On each flat side of a robot's forearm runs a belt drive that has to be kept from coolant and fingers. The same cover should fit either side. Measure from the wrist axis, with x toward the tool: pulleys 22 mm across stand 11 mm out of the side at x = 0 and at −108 or −153. The casting offers M3 threads at (−228, ±28), (−190, ±39), (−66, ±38), (−20, ±37) and (28, ±25). The side lies 43 mm from the forearm's centre line and ends at a step at x = −240.5. Its front end is rounded at 42 mm about the wrist axis. From there it widens to ±48.5 mm at x = −200, where it runs into a round root, 63 mm in radius at x = −210 and 57 mm at −240. Each belt's tension tab also stands 11 mm out, at x = −86 or −131, and reaches 37.5 mm above or below the centre line, with corners rounded at 4 mm. Belts are tensioned with the cover off. Plan for 6,000 a year.

The quantity and the curved form make this a PC-ABS moulding. It is the same above and below the forearm's centre line, so turning it over fits the other side and one tool is enough.

The cover stands 14 mm out with a 2 mm wall. That leaves 12 mm inside, 1 mm over the pulleys and 0.75 mm at the corners of the tension tabs, and keeps the forearm slim. The outer edge is rounded at 13 mm, nearly its full height. At the rear the form follows the round root.

Ten wells take stepped M3 screws. Their shoulders stop on the casting, and the heads only hold down a 3 mm thick seat.

The two wells at the front end come close to the rounded edge. A closed outer wall would be only 0.9 mm thick at the seat, and would run out to nothing 6 mm above the casting. These two wells are therefore open through the edge down to the seat, 3 mm above the casting, so that no sliver is left.

The screws do not squeeze the rim and the feet of the wells on to the casting, so that coolant would creep in under a bare cover. A 1.5 mm bead of liquid gasket, of a kind that suits polycarbonate, therefore goes round the rim and round the hole in each foot every time the cover is fitted. After the belts are tensioned, the old bead is scraped off first, and the new one must cure before coolant runs.

The end screws are 256 mm apart. A shrinkage scatter of 0.2 % makes 0.5 mm, or about 0.26 mm at each end. The holes are 4.6 mm round a 3.8 mm shoulder, so there is 0.4 mm each way.

CAD program (CadQuery, mm):

```python
"""Forearm cover. The origin is the wrist centre, z is up, and the casting's side lies at y = 43."""

import math
import cadquery as cq

FOREARM = 340
STOCK = 1.5  # on cast faces that are machined


def polar(radius, angle):
    return radius * math.cos(math.radians(angle)), radius * math.sin(math.radians(angle))


SEAM = 0.5  # each link stops this far short of a joint's seam
COVER_WALL, COVER_SEAT = 2.5, 3
COVER_TAP = 3
COVER_SCREW = (3.8, 5.8)  # stepped screws: shoulder and head
FORE_COVER_PLAY = 0.8
ROLL_SEAM = 64
ROLL_COLLAR = 102
FORE_ROOT = ROLL_SEAM + SEAM - FOREARM
FORE_SIDE = 43
FORE_OUT = 57
FORE_TIP = 42
FORE_HIGH = 50.5
FORE_COVER_START = -240
FORE_COVER_EDGE = 13
OGIVE = [(FORE_ROOT + 14, ROLL_COLLAR / 2), (-210, 63), (-115, 72)]
FORE_SCREWS = [(-228, 28), (-190, 39), (-66, 38), (-20, 37), polar(37.5, 42)]
FORE_COVER_TAPS = [(x, up * z) for x, z in FORE_SCREWS for up in (-1, 1)]

SIDE = cq.Plane(origin=(0, FORE_SIDE, 0), xDir=(1, 0, 0), normal=(0, 1, 0))


def at_taps(profile):
    """Solids of revolution from (radius, height) points, one at each screw."""
    solid = cq.Workplane("XZ").polyline(profile).close().revolve(360, (0, 0, 0), (0, 1, 0)).val()
    return cq.Workplane(SIDE).pushPoints(FORE_COVER_TAPS).eachpoint(lambda loc: solid.moved(loc), True)


def forearm_box(inset):
    """The forearm's tapering outline, raised with draft, its far edge rounded."""
    shrink = inset + FORE_SIDE * math.tan(math.radians(1.7))
    tip, root = FORE_TIP + 1.3 - shrink, FORE_HIGH + 2.3 - shrink
    root_x = FORE_ROOT - 20
    # the straight sides touch both end circles at this angle
    angle = math.degrees(math.acos((root - tip) / -root_x))
    tip_u, tip_v = polar(tip, angle)
    root_u, root_v = polar(root, angle)
    return (
        cq.Workplane(SIDE)
        .moveTo(tip_u, -tip_v)
        .threePointArc((tip, 0), (tip_u, tip_v))
        .lineTo(root_x + root_u, root_v)
        .threePointArc((root_x - root, 0), (root_x + root_u, -root_v))
        .close()
        .extrude(FORE_OUT - inset - FORE_SIDE, taper=2)
        .faces(">Y")
        .edges()
        .fillet(FORE_COVER_EDGE - inset)
    )


def ogive(inset=0):
    """The round root that swells into the forearm's box."""
    start, middle, end = [(x, r - inset) for x, r in OGIVE]
    return (
        cq.Workplane("XZ")
        .moveTo(*start)
        .threePointArc(middle, end)
        .lineTo(60, OGIVE[-1][1] + 5)
        .lineTo(60, 0)
        .lineTo(FORE_ROOT - STOCK - 2, 0)
        .lineTo(FORE_ROOT - STOCK, ROLL_COLLAR / 2 - inset)
        .close()
        .revolve(360, (0, 0, 0), (1, 0, 0))
    )


def screw_bosses(height):
    radius = (2.6 * COVER_TAP + 3) / 2
    foot = radius - (height + 2) * math.tan(math.radians(1))
    return at_taps([(0, -2), (foot, -2), (radius, height), (0, height)])


def screw_wells(height, play):
    """Moulded wells for the screws, whose heads lie COVER_SEAT above the rim."""
    shoulder, head = COVER_SCREW
    well, hole = (head + play) / 2 + 0.15, (shoulder + play) / 2
    return at_taps([(0, 0), (hole, 0), (hole + 0.1, COVER_SEAT), (well, COVER_SEAT), (well + 0.02 * height, height), (0, height)])


def forearm_cover_body(inset):
    start, end = FORE_COVER_START + inset, 99
    block = cq.Workplane(SIDE).center((start + end) / 2, 0).rect(end - start, 160).extrude(70 - FORE_SIDE, taper=3)
    return forearm_box(inset).intersect(ogive(inset)).intersect(block)


def forearm_cover_outside():
    body = forearm_cover_body(0).cut(screw_wells(16, FORE_COVER_PLAY))
    # the two front wells open through the rounded edge, down to the seat
    x, z = FORE_SCREWS[-1]
    for up in (-1, 1):
        seat = cq.Plane(origin=(x, FORE_SIDE + COVER_SEAT, up * z), xDir=(x, 0, up * z), normal=(0, 1, 0))
        body = body.cut(cq.Workplane(seat).center(4, 0).slot2D(8 + 6.4, 6.4).extrude(16, taper=-1.5))
    return body


def forearm_cover_room():
    return forearm_cover_body(COVER_WALL - 0.5).cut(screw_bosses(16))


# It is fitted on a bead of liquid gasket, round the rim and round the hole in each foot
result = forearm_cover_outside().cut(forearm_cover_room())
```
